A robot's shoulder shaft must carry the servo that swings the arm outward. Design the bracket between them. 200 a year.

Sizes are from the shaft's end face and its axis:

- Shaft end: a flange 42 mm across, with M3 threads at ±5.5 across the servo's width and ±15.5 along the servo's own axis. The servo's lead comes out of the middle through a rubber grommet made for a 16 mm hole in 2 mm sheet. The elbow's flat lead, 1.6 mm thick, leaves by a notch in the flange and passes between bracket and cover, on one side of the servo's width.
- Servo: 28.5 mm wide and 34 deep, its output axis 44 mm off the flange and square to the shaft. Each side has four M2.5 threads, 12 and 36 mm off the flange, 6 mm to either side of the shaft's axis.
- The cover round it leaves 36.6 mm across the servo's width and 40.5 mm along its axis.
- Load: 100 N at the servo's axis, from any side. The bracket turns with the shaft.

A U of sheet holds the servo by both sides and needs only two bends: aluminium 5052-H32, which bends well, 2 mm thick as the grommet asks. It is 28.6 mm wide inside, so the servo slides in and its screws draw the legs tight. Each leg uses two of the four threads, set diagonally. Outside, the U is 32.6 mm wide, which leaves 2 mm under the cover for the elbow's lead.

The load is worst across the servo's width. 100 N x 44 mm = 4.4 N m, which the legs take as a pair of forces, 30.6 mm apart: 144 N each. These bend the base 9.8 mm outside the screws, by 1.4 N m. At the screw line the holes leave 21.6 mm of the 40 mm width, so the stress is about 100 MPa, below the sheet's yield.

The legs are 42 mm high, past the upper servo screws, and taper from 40 to 24 mm wide. The inside bend radius is 2 mm. With legs higher than the base is wide, the second bend needs a gooseneck punch.

The part in FreeCAD (millimetres):

```python
"""Yoke."""

import FreeCAD as App
import Part
from FreeCAD import Vector

SERVO_W = 28.5
SIDE_HOLES = [(8, -6), (32, 6)]  # toward the tail, along the axis
YOKE_T, YOKE_W, YOKE_LEG_W, YOKE_RISE, YOKE_H = 2, 40, 24, 44, 42
YOKE_HOLES = [(x, y) for x in (-5.5, 5.5) for y in (-15.5, 15.5)]
CLEAR = {2: 2.4, 2.5: 2.9, 3: 3.4, 4: 4.5, 5: 5.5}


def round_bottom(shape, half, z, radius):
    """Round the two bottom edges that run along Y at x = -half and x = half."""
    edges = [e for e in shape.Edges
             if abs(abs(e.CenterOfMass.x) - half) < 1e-4 and abs(e.CenterOfMass.z - z) < 1e-4]
    return shape.makeFillet(radius, edges)


YOKE_IN, YOKE_BORE, YOKE_TAPER = SERVO_W + 0.1, 16, (12, 24)
YOKE_SIDE_HOLES = [(s, s * along, YOKE_RISE - down) for s in (-1, 1) for down, along in SIDE_HOLES]  # side, y, z

x, (low, high) = YOKE_IN / 2 + YOKE_T, YOKE_TAPER

# tapered side outline, extruded across the yoke
side = [(YOKE_W / 2, 0), (YOKE_W / 2, low), (YOKE_LEG_W / 2, high), (YOKE_LEG_W / 2, YOKE_H)]
outline = side + [(-y, z) for y, z in side[::-1]]
points = [Vector(-x, y, z) for y, z in outline]
outer = Part.Face(Part.makePolygon(points + points[:1])).extrude(Vector(2 * x, 0, 0))
outer = round_bottom(outer, x, 0, 2 * YOKE_T)

# space between the legs
inner = Part.makeBox(YOKE_IN, YOKE_W + 2, YOKE_H, Vector(-YOKE_IN / 2, -YOKE_W / 2 - 1, YOKE_T))
inner = round_bottom(inner, YOKE_IN / 2, YOKE_T, YOKE_T)
bent = outer.cut(inner)

holes = [Part.makeCylinder(YOKE_BORE / 2, YOKE_T + 2, Vector(0, 0, -1))]
for hx, hy in YOKE_HOLES:
    holes.append(Part.makeCylinder(CLEAR[3] / 2, YOKE_T + 2, Vector(hx, hy, -1)))
for s, y, z in YOKE_SIDE_HOLES:
    holes.append(Part.makeCylinder(CLEAR[2.5] / 2, YOKE_T + 2, Vector(s * (x + 1), y, z), Vector(-s, 0, 0)))

result = bent.cut(holes)
Part.show(result)
```
